Each wheel of a pool robot turns on a fixed hollow axle of glass-filled plastic. A sleeve is needed between the two, so that the glass fibres don't wear the wheel.

Distances run outward from the frame's face.

- Axle: 25 mm across at the face, with 0.5° of draft, 26 mm long, with a 0.5 mm round at its root.
- Two opposite keys on the axle, 3 mm wide and 1.2 mm high, run from the face to 14 mm. The sleeve must not turn.
- Wheel hub: acetal, from 3 to 25.6 mm. Its bore tapers from 31.24 to 30.64 mm.
- A disc or a cover closes the axle's end at 26 mm.
- The sleeve also keeps the wheel off the frame.
- Load: 150 N radial, at up to 40 rpm.
- Pool water with fine sand; no grease.
- 120,000 a year.

The sleeve has to stay still on a rough axle and give the wheel a smooth track in water. HDPE slides on acetal without grease and hardly swells. It is injection moulded and parted at its flange.

The outside tapers from 31 to 30.4 mm, in step with the wheel's bore, so the play stays at 0.24 mm on the diameter along the whole hub. The taper doubles as draft. The bore starts at 25.24 mm and narrows by 0.5 mm with the axle.

Pressure is 150 N / (31 × 22 mm) = 0.22 MPa, which is low for HDPE.

Two grooves with 0.1 mm of play take the keys and leave about 1.6 mm of wall over them. A 0.5 mm chamfer at the bore's mouth clears the round at the axle's root, so the flange sits flat. The flange is 37 mm across and 2.7 mm thick, which leaves the hub 0.3 mm of end play on that side.

CAD program (build123d, mm):

```python
"""Bushing. Z runs outward along the axle, and the frame's face lies at Z = 146."""

import math
from build123d import *

DRAFT = 1
PLAY = 0.3  # between mouldings
SIDES = (-1, 1)  # left, right
FRAME_OUT = 146
AXLE_D = 25
AXLE_END = 172
BUSH_D = 31
WHEEL_IN = 149
BUSH_PLAY = 0.24  # on the diameter: the wheel on its bushing, and the bushing on its axle
BUSH_TAPER = 0.3  # on the radius: the draft of the bushing and of the wheel's bore
BUSH_CHAMFER = 0.5
UP = (0, 0, 1)


def drafted(face, length, draft=DRAFT, way=UP):
    """A flat face drawn along way, narrowing by the draft."""
    face = face.faces()[0]
    face = face if face.normal_at().dot(Vector(way)) > 0 else -face
    return Solid.extrude_taper(face, Vector(way) * length, draft) if draft else Solid.extrude(face, Vector(way) * length)


def pad(x0, x1, y0, y1, z0, z1, draft=DRAFT, corner=0):
    """A rib or pocket with the given outline at z0, narrowing toward z1."""
    with BuildSketch(Plane.XY.offset(z0)) as s:
        with Locations(((x0 + x1) / 2, (y0 + y1) / 2)):
            if corner:
                RectangleRounded(abs(x1 - x0), abs(y1 - y0), corner)
            else:
                Rectangle(abs(x1 - x0), abs(y1 - y0))
    return drafted(s.sketch, abs(z1 - z0), draft, (0, 0, math.copysign(1, z1 - z0)))


def axle_keys(grow=0):
    return [pad(s * (AXLE_D / 2 - 1), s * (AXLE_D / 2 + 1.2 + grow), -1.5 - grow, 1.5 + grow, FRAME_OUT - 1, FRAME_OUT + 14 + grow, 0.6) for s in SIDES]


r, bore = BUSH_D / 2, (AXLE_D + BUSH_PLAY) / 2
with BuildPart() as bush:
    with BuildSketch(Plane.XZ):
        Polygon((bore + BUSH_CHAMFER, FRAME_OUT), (r + 3, FRAME_OUT), (r + 3, WHEEL_IN - PLAY), (r, WHEEL_IN - PLAY), (r - BUSH_TAPER, AXLE_END - 0.5), (r - BUSH_TAPER - 0.5, AXLE_END), (bore - 0.25, AXLE_END), (bore, FRAME_OUT + BUSH_CHAMFER), align=None)
    revolve(axis=Axis.Z)
    add(axle_keys(0.1), mode=Mode.SUBTRACT)

result = bush.part
```
